**Background:** The rear one of two air pistons on a common rod releases the tool in a router spindle. It also limits the stroke of both.

**Requirements** (distances run back from the cylinder's front wall)
- Cylinder: 85 H8 bore, with a fixed stop at each end, 28 mm apart. Stroke 12 mm.
- Air: 6 bar. Release air enters 26.5 mm from the front wall, return air through an undercut at 1 to 5 mm. Both must reach the piston's face while it rests on a stop.
- Rod: 23.94 mm seat with an O-ring at its middle. Circlips 1.2 mm thick, about 31 mm across their eyes, stand 9 mm apart on it. The rod is guided on both sides of the piston.
- At the front stop, up to 2.9 kN of surplus force from both pistons lands on this one.
- A twin-lip seal, 85 x 73 x 3.6 mm, is to be used.
- One million strokes in compressed air; 400 a year.

Stops 28 mm apart and a 12 mm stroke leave 16 mm for the piston, and its hub has that length. Its end faces, 48 mm across, are the stops. At the front 2,900 N lands on 792 mm², under 4 MPa, so aluminium will do. The piston is turned from 6061 bar and anodised, with the fits masked.

The disc round the hub is only 10 mm thick and stands back 3 mm on each side. Air can therefore spread over the whole face from the start. A flat piston would lie against its stop and shut most of it off.

The rod does the guiding, so the disc is 84.8 mm in diameter and stays off the bore. A groove 4 mm wide, down to 73 mm, holds the seal.

Recesses of 36 mm, 3.5 mm deep, sink the circlips below the stop faces and clear their eyes. The 9 mm between them fits the clips' spacing. Short lead-ins ease the 24 mm bore over the O-ring.

The model, in OpenSCAD:

```openscad
// Piston.

$fn = 180;
eps = 0.01;

LEAD_ANGLE = 20;
LEAD_TAPER = 2 * tan(LEAD_ANGLE);  // of a seal's lead-in, on the diameter, ISO 3601-2
PISTON_D = 85;
PISTON_HUB = 16;
PISTON_SEAL = 6;
PISTON_SEATS = [20, 24];
HUB_RECESS = 3.5;
HUB_LEAD = 1.5;

d = PISTON_D;
seat = PISTON_SEATS[1];

// The modules draw the half section: radius along x, height along y.
module boss(d, z0, z1) {
    translate([0, min(z0, z1)])
        square([d / 2, abs(z1 - z0)]);
}

module groove(d0, d1, z, width) {
    translate([d0 / 2, z - width / 2])
        square([(d1 - d0) / 2, width]);
}

// Eases a seal into a bore.
module lead_in(d, z, way, length) {
    mouth = d + length * LEAD_TAPER;
    polygon([
        [0, z - way * eps],
        [mouth / 2, z - way * eps],
        [mouth / 2, z],
        [d / 2, z + way * length],
        [0, z + way * length]
    ]);
}

module piston() {
    rotate_extrude()
        difference() {
            union() {
                boss(d - 0.2, 3, PISTON_HUB - 3);
                boss(48, 0, PISTON_HUB);  // the stop faces
            }
            boss(seat, -eps, PISTON_HUB + eps);
            for (end = [[0, 1], [PISTON_HUB, -1]]) {
                z = end[0];
                way = end[1];
                boss(36, z - way * eps, z + way * HUB_RECESS);
                lead_in(seat, z + way * HUB_RECESS, way, HUB_LEAD);
            }
            groove(d - 2 * PISTON_SEAL, d, PISTON_HUB / 2, 4);
        }
}

piston();
```
